The outer rotor of our geared wheel motor needs a carrier between its bearings, its magnet ring and the sun gear. Take the sun's mounting face as zero, up toward the stator.

Two 15 x 32 x 9 bearings with a 5 mm spacer between them fill +2 to +25. The sun has a 49 mm flange with six M3 screws at radius 20, and a 31.96 mm spigot, 2 high, that enters the bearing bore. The steel magnet ring has a 108 mm seat from -4.5 to a shoulder at +3.5, with a 3 mm wall.

Above you, windings and their insulators hang down to -2.5 between radii 33 and 48, and a stator skirt to +3 between radii 26.5 and 30. A fixed 27 mm boss comes down to +25.5. Planet pins end at -11.5 below.

It turns at 1,100 rpm with 16 N m at peak, from -20 °C to a hot motor. We build 5,000 a year.

A dished disc has to pass under the windings and still reach up round the bearings, and at this volume a die casting in A380 gives that shape with little turning. The web drops to between -7 and -4, which leaves 1.5 mm under the coils' insulators.

Bearing bore, sun face and rim are turned in one chucking, so gear and magnets run true to each other. The bore is 31.98 mm up to a stop at +25; the lip beyond it has a 29.5 mm hole that clears the fixed boss.

The rim is 108.1 mm, 0.1 tight in the steel ring. At -20 °C aluminium shrinks about 0.04 more than steel over that diameter, so the joint stays tight; retaining compound backs it up.

Six bosses, 13 mm high, hold M3 threads 8.5 mm deep. Six 12 mm windows go through the web between them.

The part in build123d (millimetres):

```python
"""Rotor bell."""

from build123d import *

LEAD = 0.5
BEARING_PRESS = 0.02
ROTOR_BEARING = (15, 32, 9, 20.4)  # 6002
SHIM = (15, 21, 0.5)
STEP_Z = 22  # the fixed boss ends here; this, the two bearing heights and BELL_Z count from the wheel's middle plane, 3.5 above the sun's face, and all else from that face
SUN_SPIGOT_H = 2
SUN_SCREWS = 6
SUN_SCREW_R = 20
M3_TAP_DEPTH = 8.5
M3_DRILL_DEPTH = 10.5
PITCH = {3: 0.5, 4: 0.7, 5: 0.8}  # ISO 261 coarse
SPACER_H = 5
UPPER_ROTOR_BEARING_Z = STEP_Z - SHIM[2] - ROTOR_BEARING[2]
LOWER_ROTOR_BEARING_Z = UPPER_ROTOR_BEARING_Z - SPACER_H - ROTOR_BEARING[2]
BELL_Z = LOWER_ROTOR_BEARING_Z - SUN_SPIGOT_H
BELL_SEAT = STEP_Z - SHIM[2] - BELL_Z
BELL_H, BELL_HUB_R, BELL_LIP_BORE = BELL_SEAT + 2, 19.5, 29.5
BELL_D, BELL_PRESS, BELL_WEB = 108, 0.1, (-7, -4)  # the press carries the motor's torque, also in frost
BELL_FACE_R, BELL_PLATE_T, BELL_RIM_R = 26, 2.5, 51
BELL_BOSS_R, BELL_BOSS_H = 3.7, 13
BELL_WINDOW_D, BELL_WINDOW_R = 12, 41.5


def outline(points, plane=Plane.XZ):
    """A closed sketch through points; a third number rounds that corner."""
    with BuildSketch(plane) as sketch:
        Polygon(*[p[:2] for p in points], align=None)
        for x, y, *corner in points:
            if corner:
                fillet(sketch.vertices().sort_by_distance((x, y, 0))[0], corner[0])
    return sketch.sketch


def tapped_hole(d, tapped, drilled):
    """A blind tapped hole below z = 0, with its countersink and the drill's point."""
    core = (d - PITCH[d]) / 2
    with BuildPart() as hole:
        revolve(outline([(0, 0), (d / 2 + 0.2, 0), (d / 2, -0.2), (d / 2, -tapped), (core, -tapped), (core, -drilled), (0, -drilled - 0.6 * core)]), Axis.Z)
    return hole.part


def bell_faces():
    """The bell's cast faces: underneath from the sun's face outward, and on top from the rim to the hub's end."""
    low, high = BELL_WEB
    return ([(BELL_FACE_R, 0, 1), (BELL_FACE_R + 4.5, low, 3)],
            [(BELL_RIM_R, -BELL_Z), (BELL_RIM_R - 0.5, high, 1.5), (BELL_FACE_R + 6, high, 1.5), (BELL_FACE_R + 1.8, BELL_PLATE_T, 3), (BELL_HUB_R + 0.6, BELL_PLATE_T, 1.5), (BELL_HUB_R, BELL_H)])


def bell_bore():
    r = (ROTOR_BEARING[1] - BEARING_PRESS) / 2
    return [(r + LEAD, 0), (r, LEAD), (r, BELL_SEAT), (BELL_LIP_BORE / 2, BELL_SEAT), (BELL_LIP_BORE / 2, BELL_H)]


def bell_blank(section):
    """The bell as turned from a section, with its screw bosses and windows."""
    with BuildPart() as bell:
        with BuildSketch(Plane.XY.offset(BELL_BOSS_H)):
            with PolarLocations(SUN_SCREW_R, SUN_SCREWS):
                Circle(BELL_BOSS_R)
        extrude(amount=1 - BELL_BOSS_H, taper=-3)
        revolve(outline(section), Axis.Z)
        with BuildSketch(Plane.XY.offset(BELL_WEB[0])):
            with PolarLocations(BELL_WINDOW_R, SUN_SCREWS, 180 / SUN_SCREWS):
                Circle(BELL_WINDOW_D / 2)
        extrude(amount=BELL_WEB[1] - BELL_WEB[0], taper=-6, mode=Mode.SUBTRACT)
    return bell.part


under, top = bell_faces()
r, hole = (BELL_D + BELL_PRESS) / 2, tapped_hole(3, M3_TAP_DEPTH, M3_DRILL_DEPTH)
blank = bell_blank([(0, 0), *under, (r, BELL_WEB[0]), (r, -BELL_Z - LEAD), (r - LEAD, -BELL_Z), *top, (0, BELL_H)])
with BuildPart() as bell:
    add(blank)
    revolve(outline([(0, 0), *bell_bore(), (0, BELL_H)]), Axis.Z, mode=Mode.SUBTRACT)
    with PolarLocations(SUN_SCREW_R, SUN_SCREWS):
        add(hole, rotation=(180, 0, 0), mode=Mode.SUBTRACT)

result = bell.part
```
